- This part carries a worm's thrust bearings in a rotary table's casting. Moving it endways takes up gear wear: 2.5 mm inward or 1.5 mm outward from the drawn position, with the table built.
- All distances start at the casting's outer face.
- Casting: 42 mm bore with a 1 mm lead-in; 61 mm diameter is free outside.
- Bearing pair: 15 × 32 × 18, from 17.5 mm inside to 0.5 mm outside. Behind it the worm's shaft is 20 mm thick.
- A cap with a 32 mm spigot presses on the bearings' outer rings from outside.
- Thrust, either way: 152 N m at the wheel / 0.060 m = 2.5 kN.
- Keys must pass a 128 mm flange, 33 mm outside, whose axis runs parallel, 75 mm away on the wheel's side.
- Oil inside, coolant outside.
- 600 pieces a year.

Push and pull screws set the worm's position and lock it there. Four M4 screws pull the holder in through 4.5 mm holes, and four M5 screws in its flange push against the casting. The flange stands 3 mm off the casting, so 0.5 mm remains after the full 2.5 mm inward.

The screws lie 72 to 126 degrees from the direction of the wheel, on both sides. The nearest is 71 mm from the axis of the 128 mm flange, so a key passes its edge.

The 41.97 mm body slides in the casting and reaches 20 mm into it. Its O-ring groove starts 5.2 mm inside, and still 3.7 mm when the holder is fully out, so the seal stays clear of the lead-in.

Inside, a 32 mm bore takes the bearings. It ends in a 27 mm bore, whose shoulder supports the outer ring by 2 mm and clears the shaft.

It is turned from C45, as bearing seat, body and shoulder must run true to each other.

The part in CadQuery (millimetres):

```python
"""Worm holder. z runs outward along the worm's axis, with the casting's outer face at z = 55 in the drawn position; x points to the wheel."""

import math
import cadquery as cq

EDGE = 0.5
PLAY = 0.03


def polar(r, angles):
    return [(r * math.cos(math.radians(a)), r * math.sin(math.radians(a))) for a in angles]


WORM_BORE = 42
THRUST_SEAT = 37.5
HOLDER_FLANGE = 58
HOLDER_END = 63
HOLDER_START = 35
HOLDER_GROOVE = (38.8, 47, 49.8)
CAP_HOLES = polar(26, (72, 126, -72, -126))  # a key reaches them all past the 128 mm flange
PUSH_TAPS = polar(25, (90, 108, -90, -108))

body_r = (WORM_BORE - PLAY) / 2
flange_r = 60 / 2
thrust_r = 27 / 2
bearing_r = 32 / 2
groove_d, groove_start, groove_end = HOLDER_GROOVE

section = [
    # outside
    (body_r - EDGE, HOLDER_START),
    (body_r, HOLDER_START + EDGE),
    (body_r, groove_start),
    (groove_d / 2, groove_start),
    (groove_d / 2, groove_end),
    (body_r, groove_end),
    (body_r, HOLDER_FLANGE),
    (flange_r - EDGE, HOLDER_FLANGE),
    (flange_r, HOLDER_FLANGE + EDGE),
    (flange_r, HOLDER_END - EDGE),
    (flange_r - EDGE, HOLDER_END),
    # bore
    (bearing_r + EDGE, HOLDER_END),
    (bearing_r, HOLDER_END - EDGE),
    (bearing_r, THRUST_SEAT),
    (thrust_r + EDGE, THRUST_SEAT),
    (thrust_r, THRUST_SEAT - EDGE),
    (thrust_r, HOLDER_START + EDGE),
    (thrust_r + EDGE, HOLDER_START),
]

top = cq.Workplane("XY", origin=(0, 0, HOLDER_END))

result = (
    cq.Workplane("XZ")
    .polyline(section)
    .close()
    .revolve(360, (0, 0, 0), (0, 1, 0))
    .copyWorkplane(top)
    .pushPoints(CAP_HOLES)
    .hole(4.5, HOLDER_END - HOLDER_FLANGE)
    .copyWorkplane(top)
    .pushPoints(PUSH_TAPS)
    .hole(5, HOLDER_END - HOLDER_FLANGE)
)
```
